A tilt shaft crosses an armoured housing between two 8 mm side walls whose inner faces lie 99 mm either side of its middle, and at each wall this part carries the shaft's bearing and seal. Measured outward from the housing's middle, the 25 x 52 x 15 ball bearing starts at 78 and needs 0.2 mm of end float either way, the 40 x 52 x 7 lip seal ends flush with the wall's outer face at 107, a 30 mm shaft passes inboard, and a gearbox hub ends at 69. When the tilting load hits its stop, a bearing takes up to 2.4 kN across the shaft, part of it from the gearbox's torque arm; the two bearings must be in line, rain and dust stay outside, and 80 parts a year are needed.

An 8 mm wall is too thin for a bearing and a seal, which together need 29 mm of depth. A turned boss of S355, welded into the wall, gives that depth and welds well to hard plate.

It is 35 mm long and reaches from 72 mm, 3 clear of the gearbox hub, to the wall's outer face. A 62 mm nose enters the wall, and a 68 mm body behind it makes a shoulder that sets the depth and gives the weld a corner inside.

Bearing and seal share one bore of 52 mm. A shoulder with a 44 mm throat stops the bearing inboard and a circlip groove holds it outboard; they leave 15.4 mm for a ring of 15, which is the float asked for.

Welding would pull two finished bores out of line. The boss is therefore turned with stock inside, and both are finished in one clamping of the welded housing.

The part in CadQuery (millimetres):

```python
"""Bearing boss. Welded into the housing's side; the seats, shoulders and grooves of the two are then cut in line. Each bearing floats 0.2 either way.
Z points outward along the shaft; z = 0 is the boss's inner end, 72 from the housing's middle."""

import cadquery as cq

WALL_T = 8
BEARING_6205 = (25, 52, 15)
CLIP_T = 2
CLIP_PLAY = 0.15
CLIP_GROOVE = 3
SEAL_D = 52
RING_SLIP = 0.02
END_FLOAT = 0.2
LEAD_IN = 0.5
HOUSING_W = 214
INSIDE_X = HOUSING_W / 2 - WALL_T
SHOULDER_X = 78
BOSS_X = 72
BOSS_D = 62
BOSS_BODY_D = 68
BOSS_THROAT = 44


def half_section(points):
    """(diameter, z) points as a sketch to revolve about Z."""
    return cq.Workplane("XZ").polyline([(d / 2, z) for d, z in points]).close()


def groove(d0, d1, z, width):
    return half_section([(d0, z), (d1, z), (d1, z + width), (d0, z + width)])


BOSS_L, BOSS_FACE = HOUSING_W / 2 - BOSS_X, INSIDE_X - BOSS_X
BOSS_SHOULDER = SHOULDER_X - BOSS_X - END_FLOAT
BOSS_CLIP = SHOULDER_X - BOSS_X + BEARING_6205[2] + END_FLOAT
BOSS_OUTER = [(BOSS_D - 1, BOSS_L), (BOSS_D, BOSS_L - LEAD_IN), (BOSS_D, BOSS_FACE), (BOSS_BODY_D, BOSS_FACE)]
BOSS_INNER = [(BOSS_BODY_D - 2, 0), (BOSS_BODY_D, 1)]
BOSS_SEAT = BEARING_6205[1] + RING_SLIP
BOSS_BORE = [(BOSS_SEAT + 2 * LEAD_IN, BOSS_L), (BOSS_SEAT, BOSS_L - LEAD_IN), (BOSS_SEAT, BOSS_SHOULDER), (BOSS_THROAT, BOSS_SHOULDER), (BOSS_THROAT, 0)]

boss = half_section([*BOSS_INNER, *BOSS_OUTER[::-1], *BOSS_BORE]).revolve(360, (0, 0), (0, 1))
clip_groove = groove(SEAL_D - 1, SEAL_D + CLIP_GROOVE, BOSS_CLIP, CLIP_T + CLIP_PLAY).revolve(360, (0, 0), (0, 1))

result = boss.cut(clip_groove)
```
